- Joins a bought cup gripper to a robot's tool face, and carries the hood over both.
- Datum: tool axis; z = 0 on the tool face.
- Tool face, ISO 9409-1-50-4-M6: four M6 threads on Ø50 at 45°, 9 deep; a 6 mm pin hole at x = 25; a recess of Ø31.5, 6 deep. Behind the face the tool head is Ø63, then Ø83 from z = -6.5, with a light ring of Ø92 round it from z = -25 to -32.5.
- Gripper: a flat back, x = -46 to -14 and 84 wide, with two M5 threads at x = -40, y = ±29, 9 deep.
- Hood: 86.4 wide inside, reaching x = 42.5, with 17.5 mm corners there. Its two M3 screws enter from the sides at x = -34, z = 8.5. Two ribs inside it, 16 wide and 14.6 apart, reach in to x = 34.5 astride the adapter's edge, from z = -0.3 to 14.3, and keep it from tipping.
- Load: 5 kg held 116 mm in front of the gripper's back.
- Splashes. 500 a year.

The gripper sits off the tool axis and covers two of the four M6 screws. The adapter is therefore screwed on first, with its heads sunk, and the gripper is then bolted from behind.

It is a 14 mm plate of 6061-T6, milled from a block in two set-ups, drilled from the sides and anodised. The counterbores are 9 deep, which sinks the M6 heads by 3 mm and leaves 5 mm under them. An M6 x 12 then has 7 mm of thread in the tool face.

The M5 heads lie 49 mm from the axis, outside the Ø83 head, where a straight 4 mm key reaches them, 1 mm clear of the light ring. Tipping about the gripper's near edge, the load puts 49 × 0.116 / 0.006 = 950 N on the pair, little for two M5.

A 4 mm high pilot, Ø31.47, centres the plate, and a pressed pin fixes its angle. It is 86 mm wide, to fill the hood; its R20 corners clear the hood's.

CAD program (FreeCAD, mm):

```python
"""Adapter. The tool face lies at z = 132.5 here, not at z = 0."""

import math
import FreeCAD as App
import Part
from FreeCAD import Vector

TOOL_FACE = 132.5
PLAY = 0.03
LEAD_IN = 0.5
ISO_PCD = 50
ISO_RECESS = 31.5
ISO_PIN = 6
ADAPTER_W, ADAPTER_T, ADAPTER_TOP, ADAPTER_R, ADAPTER_CORNER, ADAPTER_PILOT, UNDERSIDE = 86, 14, 40, 20, 3, 4, -46
GRIPPER_Z = TOOL_FACE + ADAPTER_T
GRIPPER_BOLTS = (-40, 29)
HOOD_SCREW = (-34, 141)
CLEARANCE = {2.5: 2.9, 3: 3.4, 4: 4.5, 5: 5.5, 6: 6.6, 8: 9}
PITCH = {2.5: 0.45, 3: 0.5, 4: 0.7, 5: 0.8, 6: 1, 8: 1, 16: 1.5, 20: 1.5}  # M8, M16 and M20 are fine threads


def circle_of(pcd, angles, z, facing=1):
    """Places on a bolt circle, on a face that looks along +z or -z."""
    return [(Vector(pcd / 2 * math.cos(math.radians(a)), pcd / 2 * math.sin(math.radians(a)), z), Vector(0, 0, -facing))
            for a in angles]


def evenly(count, start=0):
    return [start + 360 * k / count for k in range(count)]


def drilled(places, d, depth, kind="plain", head=0, sunk=0):
    """What the holes take away. Blind threads are drilled three pitches deeper, reamed holes one millimetre."""
    cuts = []
    for mouth, inward in places:
        cuts.append(Part.makeCylinder(d / 2, depth, mouth, inward))
        if kind == "counterbore":
            cuts.append(Part.makeCylinder(head / 2, sunk, mouth, inward))
        if kind in ("tap", "ream"):
            core, deep = (d - PITCH[d], depth + 3 * PITCH[d]) if kind == "tap" else (round(d - 0.2, 1), depth + 1)
            cuts.append(Part.makeCylinder(core / 2, deep, mouth, inward))
            cuts.append(Part.makeCone(core / 2, 0, 0.18 * core, mouth + inward * deep, inward))
    return cuts


def upright_edges(shape, x):
    middle = TOOL_FACE + ADAPTER_T / 2
    return [e for e in shape.Edges if abs(e.CenterOfMass.x - x) < 1e-4 and abs(e.CenterOfMass.z - middle) < 1e-4]


GRIPPER_BOLT_PLACES = [(Vector(GRIPPER_BOLTS[0], side * GRIPPER_BOLTS[1], TOOL_FACE), Vector(0, 0, 1)) for side in (1, -1)]


def hood_screw_places(width):
    return [(Vector(HOOD_SCREW[0], side * width / 2, HOOD_SCREW[1]), Vector(0, -side, 0)) for side in (1, -1)]


ADAPTER_HOLES = (
    # flange screws
    drilled(circle_of(ISO_PCD, evenly(4, 45), GRIPPER_Z), CLEARANCE[6], ADAPTER_T, "counterbore", 11, 9)
    # gripper screws
    + drilled(GRIPPER_BOLT_PLACES, CLEARANCE[5], ADAPTER_T)
    # pin hole
    + drilled(circle_of(ISO_PCD, [0], TOOL_FACE, -1), ISO_PIN, 6, "ream")
    # hood threads
    + drilled(hood_screw_places(ADAPTER_W), 3, 6.5, "tap")
)

plate = Part.makeBox(ADAPTER_TOP - UNDERSIDE, ADAPTER_W, ADAPTER_T, Vector(UNDERSIDE, -ADAPTER_W / 2, TOOL_FACE))
plate = plate.makeFillet(ADAPTER_R, upright_edges(plate, ADAPTER_TOP))
plate = plate.makeFillet(ADAPTER_CORNER, upright_edges(plate, UNDERSIDE))

pilot_r = (ISO_RECESS - PLAY) / 2
pilot_z = TOOL_FACE - ADAPTER_PILOT
lead_in = Part.makeCone(pilot_r - LEAD_IN, pilot_r, LEAD_IN, Vector(0, 0, pilot_z))
pilot = Part.makeCylinder(pilot_r, ADAPTER_PILOT - LEAD_IN, Vector(0, 0, pilot_z + LEAD_IN))
plate = plate.multiFuse([pilot, lead_in]).removeSplitter()

result = plate.cut(ADAPTER_HOLES).removeSplitter()
Part.show(result)
```
